Cable entry for a motor's terminal box: the part that screws into the box and holds the sealing rubber. Coolant spray, IP65. Each motor has two, for cables of 7.5 and 9.5 mm, and both should use the same body: 6,000 a year.

Zero is the box's outer face, outward positive. The hole is M20 × 1.5, threaded from 2.5 to 10 mm deep; its first 2.5 mm are opened to 21 mm for a 17 × 2 mm O-ring. The second entry is 31 mm away, centre to centre.

The rubber insert is 15 mm across and 10.5 mm long. A cap nut squeezes it by 1.5 mm; the nut's thread is M20 × 1.5, 7.5 mm long, and its inner floor ends at 29 mm. A lock nut 4.5 mm thick goes on the same thread before it. The body must turn freely while the neighbouring gland is in place.

One bore for both cables: 13 mm passes the 9.5 mm cable, and only the rubber insert differs.

The tail is M20 × 1.5 and 9 mm long. Behind the hexagon a relief 2.5 mm wide and 17.7 mm across ends the thread and holds the O-ring in the box's 21 mm recess.

The hexagon is 26 mm across flats. That is 30 mm over the corners, so two bodies at 31 mm pitch clear each other in any position. At 4.5 mm thick it gives a spanner enough hold.

Outward, the barrel ends at 27.5 mm, 1.5 mm before the cap nut's floor, so the nut presses on rubber and not on brass. Its thread is 13 mm long, enough for 4.5 mm of lock nut and 7.5 mm of cap nut. The insert sits in a 15 mm counterbore from 20 mm outward.

Free-cutting brass resists coolant and threads cleanly. A slug of hexagon bar brings the flats, so only turning from both ends is left.

CAD program (CadQuery, mm):

```python
"""Gland body."""

from math import cos, radians, tan
import cadquery as cq

FRAME = 130
GLAND_D = 20
GLAND_HEX, GLAND_HEX_T, GLAND_CONE_Z, GLAND_BARREL_Z, GLAND_NECK_D, GLAND_NECK_W = 26, 4.5, 6, 12, 17.7, 2.5
GLAND_TAIL, GLAND_L, GLAND_BORE = 9, 27.5, 13
BUSH_D = 15
BUSH_Z = 20


def half_section(points):
    """The half section of a turned shape, from (diameter, z) corners."""
    return cq.Workplane("XZ").polyline([(d / 2, z) for d, z in points]).close()


def groove(d, z, width):
    return half_section([(d, z), (d + 6, z), (d + 6, z + width), (d, z + width)])


def hexagon_envelope(flats, z0, z1):
    """The turned outline of a hexagon from z0 to z1, its corners chamfered at 30 degrees."""
    corners = flats / cos(radians(30)) + 0.2
    rise = (corners - flats + 0.4) / 2 * tan(radians(30)) * (1 if z1 > z0 else -1)
    return [(flats - 0.4, z0), (corners, z0 + rise), (corners, z1 - rise), (flats - 0.4, z1)]


def from_hexagon_bar(flats, section):
    bar = cq.Workplane("XY").polygon(6, flats / cos(radians(30))).extrude(FRAME, both=True)
    return half_section(section).revolve(360, (0, 0, 0), (0, 1, 0)).intersect(bar)


body = from_hexagon_bar(GLAND_HEX, [(GLAND_BORE, -GLAND_TAIL), (GLAND_D - 2, -GLAND_TAIL), (GLAND_D, 1 - GLAND_TAIL), (GLAND_D, 0), *hexagon_envelope(GLAND_HEX, 0, GLAND_HEX_T),
                                    (GLAND_D, GLAND_CONE_Z), (GLAND_D, GLAND_L - 1), (GLAND_D - 2, GLAND_L), (BUSH_D, GLAND_L), (BUSH_D, BUSH_Z), (GLAND_BORE, BUSH_Z)])
for z in (-GLAND_NECK_W, GLAND_BARREL_Z):
    body = body.cut(groove(GLAND_NECK_D, z, GLAND_NECK_W).revolve(360, (0, 0, 0), (0, 1, 0)))

result = body
```
